Two folding blades turn on pivots 64 mm apart, and this part ties the pivots together from above. Heights are from the blades' middle plane.

At each pivot a hardened sleeve, 12 outside with a 6 mm bore, ends at 7. An M6 bolt comes up through it from the lower half of the hub, its tip at 15.2, and has to be held here. A 24 mm PTFE washer lies on the blade's root around the sleeve, its top also at 7, and needs a flat to run against.

Each blade pulls outward with 4.4 kN at full speed; 2.4 kN of that comes to this part. The blades are swung by hand past a right angle in either direction, and the vane, 68 mm wide near its root, must not hit the hub before that. When the craft is folded another arm passes overhead at 32. Outdoors, wet, 4,000 needed a year.

What is wanted is a light tie with a thread at each end. Milled 6061 gives both in one piece, tumbled and anodised.

Each end is a 26 mm round boss from 7 to 13. Its underside clamps the sleeve and covers the whole 24 mm washer. Its 6 mm thickness gives the M6 thread one diameter of engagement, and the thread goes right through, so the bolt's end shows on top and can be checked. At 15.2 it is still well under the passing arm.

Between the bosses a bar 12 mm wide and 3.5 mm thick carries the pull: 2,400 N / 42 mm² = 57 MPa. It lies flush with the top, so its underside is 2.5 mm higher than the bosses'. Being narrow and high, it lets a blade swing 145 degrees ahead before the vane touches. Corners of 8 mm radius blend the bar into the bosses.

The model, in build123d:

```python
"""Upper propeller clamp. z = 0 lies 88 mm below the blades' middle plane; up is +z."""

import math
from collections import namedtuple
from build123d import *

Z = Vector(0, 0, 1)
SIDES = (1, -1)  # the pivots at +x and -x
sin, cos, tan = (lambda a, f=f: f(math.radians(a)) for f in (math.sin, math.cos, math.tan))
BLADE_PIVOT = 32
BLADE_Z = 88
BLADE_ROOT_T = 13
BLADE_WASHER = 0.5
UPPER_CLAMP_T = 3.5
CLAMP_BOSS = 26
CLAMP_TOP = 101
PITCH = {3: 0.5, 4: 0.7, 5: 0.8, 6: 1.0, 8: 1.25}
Bore = namedtuple("Bore", "at along d depth tap thread ream sink", defaults=(0, 0, 0, 0))


def tapped(at, along, size, thread):
    return Bore(Vector(at), along, round(size - PITCH[size], 1), round(thread + 2 * PITCH[size] + 0.3 * size, 1), size, thread)


def tapped_through(at, along, size, wall):
    return tapped(at, along, size, wall + 2.5 * PITCH[size])


def rod(at, along, d, length, end_d=None):
    plane = Plane(Vector(at), z_dir=along)
    return Solid.make_cone(d / 2, end_d / 2, length, plane) if end_d is not None else Solid.make_cylinder(d / 2, length, plane)


def spun(profile):
    """A solid of revolution about z from (radius, height) corners."""
    return Solid.revolve(Face(Wire.make_polygon([(r, 0, z) for r, z in profile])), 360, Axis.Z)


def drill(bores):
    """Cuts the holes from the piece in hand, each down to the drill's point."""
    for b in bores:
        r, wide = b.d / 2, (b.tap or b.ream) / 2
        mouth = [(wide, -0.5), (wide, b.thread), (r, b.thread)] if wide else [(b.sink / 2 + 0.5, -0.5), (r, b.sink / 2 - r)] if b.sink else [(r, -0.5)]
        add(Plane(b.at, z_dir=b.along) * spun([(0, -0.5), *mouth, (r, b.depth - r / tan(59)), (0, b.depth)]), mode=Mode.SUBTRACT)


BLADE_ROOF = BLADE_Z + BLADE_ROOT_T / 2 + BLADE_WASHER
BOLT_SPOTS = [(s * BLADE_PIVOT, 0) for s in SIDES]


def upper_clamp_plan():
    with BuildSketch() as plan:
        Rectangle(2 * BLADE_PIVOT, 12)
        with Locations(*BOLT_SPOTS):
            Circle(CLAMP_BOSS / 2)
        fillet(plan.vertices().filter_by(lambda v: abs(v.X) < BLADE_PIVOT and abs(v.Y) > 1), 8)
    return plan.sketch


with BuildPart() as clamp:
    extrude(Pos(0, 0, CLAMP_TOP) * upper_clamp_plan(), amount=-UPPER_CLAMP_T)
    for at in BOLT_SPOTS:
        add(rod((*at, BLADE_ROOF), Z, CLAMP_BOSS, CLAMP_TOP - BLADE_ROOF))
    drill(tapped_through((*at, BLADE_ROOF), Z, 6, CLAMP_TOP - BLADE_ROOF) for at in BOLT_SPOTS)

result = clamp.part
```
